- A prosthetic hand has two passive fingers of soft rubber. They need something inside that keeps their curl and ties them to the hand.
- Origin: the middle of the hand's end plate, on its face toward the wrist; x toward the fingertips, y toward the palm side, z toward the thumb.
- Ring finger's middle line: (103, −17, −9.7), (130, −5.5, −10.5), (149, 22, −10).
- Little finger's: (94, −10, −28), (114, −1.5, −28.7), (126, 17, −27).
- Anchor: the frame's underside at z = −1.5, with one M3 screw at (74, −13.5) and a 9 mm washer.
- The rubber is moulded on afterwards, from x = 108 outward.
- These fingers carry no grip load. A knock may bend them but must not break them.
- One per hand, 300 a year.

Two fingers and a single screw suggest one hairpin. A 2.5 mm wire comes back from the ring finger, loops round the screw and runs out into the little finger. The legs lie 7 mm apart under the frame, so the 9 mm washer presses on both, and the loop keeps the wire from turning or pulling out.

Past x = 82 each leg drops to its finger's height, stays there and follows the middle line's curl in straight lengths, which a bender makes with one tool. The little finger's leg so ends 1.7 mm beside its middle line, still well inside the rubber. All bends have a 3 mm radius on the wire's centre line. At the loop that leaves room for the M3 screw.

The wire is soft 304. It starts to yield at about 210 MPa × 1.53 mm³ = 320 N mm, or some 4 N at the ring finger's tip. A knock bends it, and it can be bent back by hand. Spring wire would return by itself, but it would be harder to form and to adjust. The rubber is silicone, which doesn't stick to bare steel, so from x = 108 outward the legs are degreased and primed before it is moulded on.

The model, in build123d:

```python
"""Finger core."""

from build123d import *

FRAME_LOW = -1.5
CORE_D, CORE_BEND, CORE_SCREW, CORE_DROP = 2.5, 3, (74, -13.5), 82  # one wire for both soft fingers, looped round a screw under the frame
RING_ROWS = [(86, -19, -9.5, 11, 8.4, 2.2, 0), (103, -17, -9.7, 11.3, 9.1, 2.2, 0), (118, -12.5, -10, 9.8, 8.9, 2.1, 0), (130, -5.5, -10.5, 9.5, 8.9, 2, 0), (141, 6, -10.5, 8.3, 8.3, 2, 0), (149, 22, -10, 6.9, 7.4, 2, 0)]
LITTLE_ROWS = [(76, -10, -25.5, 11, 8.6, 2.2, 0), (94, -10, -28, 10.5, 8.9, 2.2, 0), (106, -6.5, -28.7, 8.8, 8.3, 2.1, 0), (114, -1.5, -28.7, 8.4, 8, 2, 0), (121, 7, -28, 7.4, 7.4, 2, 0), (126, 17, -27, 6.4, 6.8, 2, 0)]


def core_corners():
    """From the ring finger's tip to the frame, round the screw, and out to the little finger's tip."""
    bed, turn = FRAME_LOW - CORE_D / 2, CORE_SCREW[0] - CORE_BEND
    ring, little = ([(turn, rows[1][1], bed), (CORE_DROP, rows[1][1], bed), (CORE_DROP + 2 * CORE_BEND, rows[1][1], rows[2][2]), *[(*rows[k][:2], rows[2][2]) for k in (1, 3, 5)]]
                    for rows in (RING_ROWS, LITTLE_ROWS))
    return ring[::-1] + little


corners = core_corners()
with BuildPart() as core:
    with BuildLine():
        FilletPolyline(*corners, radius=CORE_BEND)
    with BuildSketch(Plane(corners[0], z_dir=Vector(corners[1]) - Vector(corners[0]))):
        Circle(CORE_D / 2)
    sweep()

result = core.part
```
